Four of a robot's joints need something for their limit sensors to see. One design should serve all five places, so 300 a year.

The datum is the line between two M3 threads, 10 mm apart, in one of the joint's two links; the sensor sits on the other. The sensor's eye passes 20 mm outward from that line and looks squarely at the part. It detects a surface 1 to 4 mm away; the link's mounting plane passes 4 mm from the eye. At the waist the link itself passes 9 mm away, so that the sensor doesn't see it, and the part stands on two 5 mm spacers, whose ends are the mounting plane. The joint's end of range is set where the part's leading edge reaches the eye, 4 mm ahead of its centreline, so that edge must stay where it is.

Students and fitters will knock against it. There is no other load, and the room is dry.

What matters is an edge that stays put after a knock, so I cut it from spring steel. The tongue is 8 mm wide, which puts each edge 4 mm from the centreline, and reaches 24 mm out, 4 mm past the eye.

At 1.5 mm thick its face passes 2.5 mm from the sensor, the middle of the sensor's range. The section modulus is 8 × 1.5² / 6 = 3 mm³. With 20.5 mm from root to tip, mild steel would stay bent after about 34 N; spring steel at 1,000 MPa takes about 146 N.

The root is a bar 7 × 18 mm with two 3.4 mm holes, so it cannot swing round on its screws. If a hard sideways knock makes it slip, the holes' play lets it turn by up to 2.3°, which moves the edge 0.8 mm at the eye; check the edge after such a knock. The inner corners are rounded by 1 mm, where a crack would start. Laser cutting needs no die. Zinc flake protects it, since electroplating can make hard steel brittle.

CAD program (build123d, mm):

```python
"""Sensor flag."""

from types import SimpleNamespace as Sizes
from build123d import *

UP = Rot(0, 0, 0)
HANG_FROM = (Align.CENTER, Align.CENTER, Align.MAX)


def grid(place, xs, ys):
    return [place * Pos(x, y, 0) for x in xs for y in ys]


def raised(places, height):
    return [place * Pos(0, 0, height) for place in places]


def pair(size):
    return -size / 2, size / 2


CLEAR = {3: 3.4, 4: 4.5, 5: 5.5, 6: 6.6, 8: 9, 10: 11, 12: 13.5}  # clearance holes
FLAG = Sizes(holes=10, width=18, root=7, tongue=8, reach=24, sheet=1.5)
FLAG_HOLES = grid(UP, [0], pair(FLAG.holes))


def outline(corners, plane=Plane.XY):
    """A polygon of (x, y) or (x, y, radius) corners."""
    turn = sum(a[0] * b[1] - b[0] * a[1] for a, b in zip(corners, corners[1:] + corners[:1]))
    with BuildSketch(plane) as shape:
        Polygon(*[c[:2] for c in (corners if turn > 0 else corners[::-1])], align=None)
        for x, y, radius in (c for c in corners if len(c) == 3):
            fillet(shape.vertices().sort_by_distance((x, y, 0))[0], radius)
    return shape.sketch


def holes(places, diameter, depth):
    with Locations(*places):
        Cylinder(diameter / 2, depth, align=HANG_FROM, mode=Mode.SUBTRACT)


root, wide, slim = FLAG.root / 2, FLAG.width / 2, FLAG.tongue / 2
with BuildPart() as flag:
    extrude(outline([(-root, -wide, 1.5), (root, -wide, 1.5), (root, -slim, 1), (FLAG.reach, -slim, 1.5), (FLAG.reach, slim, 1.5), (root, slim, 1), (root, wide, 1.5), (-root, wide, 1.5)]), amount=FLAG.sheet)
    holes(raised(FLAG_HOLES, FLAG.sheet), CLEAR[3], FLAG.sheet)

result = flag.part
```
